In a toggle clamp, a mirrored pair of links joins the plunger's pivot C to the crank's pivot B, 26 mm away; this is one of the pair, 30,000 a year, and it carries 750 N in push or pull, amid coolant mist. At C a 4 mm rivet draws it against a bush end 3 mm from the mid-plane, beside a plunger tail that reaches 5 mm toward B; at B it turns on a 5.88 mm bush, between the mid-plane and a side plate 3 mm from it. In one lock its B end rests on a flat 5 mm below B's centre, and a lever leaves 17 mm above the line C to B at 12 mm from C, and 8.9 mm at B; in the other it must pass over a round post of 5.5 mm radius, centred 12 mm from C and 0.4 mm above that line, and land near the post's top.

The post stands almost on the line of force, so the link has to arch over it, and the force bends the arch. At the crown the steel is 9 mm deep and 2.5 mm thick, with its middle 10.5 mm off the line. That gives 750 x 10.5 / (2.5 x 9²/6) + 750 / (2.5 x 9), about 270 MPa, before curvature and sideways bending add to it. I therefore use C45 strip, hardened and tempered to 45 HRC after forming. A zinc flake coating then guards it from the coolant mist; electroplating could embrittle steel this hard.

A progressive die blanks and joggles it. The joggle shifts it 3 mm, from beside the plunger's tail to the mid-plane. It starts 6 mm from C, and leaves 3.3 mm of flat between its bends, more than one thickness.

The hollow has a 6.5 mm radius, 1 mm over the post's. Both eyes have a 5 mm radius, so the rear one meets its flat directly. The holes are 4.1 mm for the rivet and 6 mm for the bush.

The part in CadQuery (millimetres):

```python
"""Link near."""

from math import acos, asin, cos, degrees, radians, sin
import cadquery as cq

DROP, DIP = 1, 2  # A, the crank's fixed pivot at the post's centre, lies under the line on which C slides, and the crank dips, so B stands 0.8 past centre
CRANK, LINK = 14, 26  # A to B, B to C
SWING = 190  # from the push lock to the pull lock, again 0.8 past centre
PIVOT_D, EYE_R = 6, 5
LUG_R = 5.5
PLATE_T = 2.5  # links and side plates
ARM_ANGLE = 40  # front arm to the line from C to B
ARCH_R, ARCH_AT = 8, (12, 7)  # back of the arch, from C
EAR_R, EAR_AT = 2.5, (-3, 2.5)  # front corner, from C
HOLLOW_R = 6.5
LANDING = 105  # the hollow lands just ahead of the post's top, so a pull cannot lever it off
JOGGLE_START, JOGGLE_ANGLE, JOGGLE_R = 6, 30, 1.5 * PLATE_T
LEVER_T = 6
RIVET_HOLE = 4.1
BUSH_L = LEVER_T
JOGGLE = BUSH_L / 2
RAMP = (JOGGLE - (2 * JOGGLE_R + PLATE_T) * (1 - cos(radians(JOGGLE_ANGLE)))) / sin(radians(JOGGLE_ANGLE))


def turned(point, angle):
    """The point turned about the origin, anticlockwise in degrees."""
    v, a = cq.Vector(point), radians(angle)
    return cq.Vector(v.x * cos(a) - v.y * sin(a), v.x * sin(a) + v.y * cos(a))


def linkage(swing):
    """B and C seen from A, and the links' slope, when the handle has swung back so far."""
    b = turned((-CRANK, 0), DIP - swing)
    slope = degrees(asin((b.y - DROP) / LINK))
    return b, b - turned((LINK, 0), slope), slope


_, C_BACK, SLOPE_BACK = linkage(SWING)
LINK_B = turned((LINK, 0), -ARM_ANGLE)  # a link's own x runs from C along its front arm


def contour(*circles):
    """Arcs and tangents anticlockwise round circles (centre, radius); a negative radius is a hollow."""
    tangents = []
    for (p, r), (q, s) in zip(circles, circles[1:] + circles[:1]):
        p, q = cq.Vector(p), cq.Vector(q)
        out = turned((q - p).normalized(), -degrees(acos((r - s) / (q - p).Length)))
        tangents.append((p + out * r, q + out * s))
    start = tangents[0][0]
    sketch = cq.Workplane("XY").moveTo(start.x, start.y)
    for (_, end), (following, _) in zip(tangents, tangents[1:] + tangents[:1]):
        sketch = sketch.lineTo(end.x, end.y).tangentArcPoint((following.x, following.y), relative=False)
    return sketch.close()


def link_outline():
    hollow = turned((LUG_R - HOLLOW_R, 0), LANDING)  # seen from A, in the pull lock
    hollow = turned(hollow - C_BACK, -SLOPE_BACK - ARM_ANGLE)
    arch, ear = (turned(point, -ARM_ANGLE) for point in (ARCH_AT, EAR_AT))
    return contour(((0, 0), EYE_R), (hollow, -HOLLOW_R), (LINK_B, EYE_R), (arch, ARCH_R), (ear, EAR_R))


def joggle_block():
    """The space under the link's inner face, which runs from beside the plunger's tail down to the middle plane."""
    c, s = cos(radians(JOGGLE_ANGLE)), sin(radians(JOGGLE_ANGLE))
    level_r = JOGGLE_R + PLATE_T
    return (
        cq.Workplane("XZ")
        .moveTo(-LINK, JOGGLE)
        .lineTo(JOGGLE_START, JOGGLE)
        .tangentArcPoint((JOGGLE_R * s, -JOGGLE_R * (1 - c)))
        .line(RAMP * c, -RAMP * s)
        .tangentArcPoint((level_r * s, -level_r * (1 - c)))
        .line(LINK, 0)
        .line(0, -JOGGLE)
        .hLineTo(-LINK)
        .close()
        .extrude(LINK, both=True)
    )


inner = (
    joggle_block()
    .intersect(link_outline().extrude(2 * JOGGLE, both=True))
    .faces()
    .filter(lambda face: face.normalAt().z > 0.5)
)
part = cq.Workplane("XY")
for face in inner.vals():
    part = part.union(face.thicken(PLATE_T))

rivet_hole = cq.Workplane("XY").circle(RIVET_HOLE / 2).extrude(2 * LEVER_T, both=True)
pivot_hole = cq.Workplane("XY").center(LINK_B.x, LINK_B.y).circle(PIVOT_D / 2).extrude(2 * LEVER_T, both=True)

result = part.cut(rivet_hole).cut(pivot_hole)
```
